- Lower, removable end of a stirrer shaft; it carries the paddle blade in the medium.
- Above: a 9.525 mm shaft whose flat end has an M6 thread, 11 mm deep. This end face is the datum.
- Below: a blade 4 mm thick and 19 mm high, centred on the axis, with its bottom edge 153 mm under the datum.
- USP <711> asks for a shaft of 9.4 to 10.1 mm that runs without wobble.
- The shaft turns clockwise seen from above, up to 250 rpm. If the blade jams, the drive gives 1.4 N m.
- Medium: water, buffers or dilute acid at 37 °C.
- The user takes it off by hand for washing.
- Quantity: 4,000 a year.

Acid medium and frequent washing call for 316 stainless. I start from ground 3/8 inch bar, so the diameter already meets the standard and matches the shaft above, and only the ends need work.

The top has an M6 stud 9 mm long, which stops 2 mm short of the thread's end. A relief 2 mm long and 4.6 mm across at its root lets the shoulder close flat on the shaft; that face, not the thread, keeps the stem in line. Clockwise stirring tightens the joint. At 1.4 N m the relief sees 16 × 1,400 / (π × 4.6³) = 73 MPa in shear, which 316 bears; the bending from a jam at one tip is still to be tested.

The bottom is slotted 4.1 mm wide and 19 mm deep, so the blade sits centred with its lower edge flush. Cheeks of 2.7 mm remain on both sides to weld to.

The part in build123d (millimetres):

```python
"""Paddle stem, stud up. z = 0 is its bottom end; the datum, the end face of the shaft above, lies at z = 153."""

from typing import NamedTuple
from build123d import *

CUT = Mode.SUBTRACT
EDGE = 0.5  # chamfer round the bottom end
SHAFT_D, STIRRER_L, SHAFT_L, STUD_L = 9.525, 533, 380, 9  # 3/8 inch
BLADE_H = 19
BLADE_T = 4


class Rounded(NamedTuple):
    d: float
    z: float
    r: float


def half_section(*corners):
    """The half section of a round piece from its corners: (diameter, z), (diameter, z, chamfer) or Rounded."""
    points, outline = [Vector(c[0] / 2, c[1]) for c in corners], []
    for k, (corner, point) in enumerate(zip(corners, points)):
        neighbours, chamfered = (points[k - 1], points[(k + 1) % len(points)]), len(corner) > 2 and not isinstance(corner, Rounded)
        outline += [point + (n - point).normalized() * corner[2] for n in neighbours] if chamfered else [point]
    with BuildSketch(Plane.XZ) as section:
        with BuildLine():
            Polyline(outline, close=True)
        make_face()
        for corner, point in zip(corners, points):
            if isinstance(corner, Rounded):
                fillet(section.vertices().sort_by_distance(point)[0], corner.r)
    return section.sketch


def pad(width, depth, z0, z1, at=((0, 0),), r=0, plane=Plane.XY, mode=Mode.ADD):
    """Rectangular bosses or pockets with corner radius r."""
    with BuildSketch(plane.offset(z0)) as outline:
        with Locations(*at):
            RectangleRounded(width, depth, r) if r else Rectangle(width, depth)
    extrude(outline.sketch, z1 - z0, dir=plane.z_dir, mode=mode)


STEM_L, STUD_RELIEF = STIRRER_L - SHAFT_L, (4.6, 2)

relief, width = STUD_RELIEF
with BuildPart() as stem:
    revolve(half_section((0, 0), (SHAFT_D, 0, EDGE), (SHAFT_D, STEM_L, 0.3), (relief, STEM_L), (relief, STEM_L + width), (6, STEM_L + width),
                         (6, STEM_L + STUD_L, 0.7), (0, STEM_L + STUD_L)), Axis.Z)
    pad(2 * SHAFT_D, BLADE_T + 0.1, 0, BLADE_H, mode=CUT)

result = stem.part
```
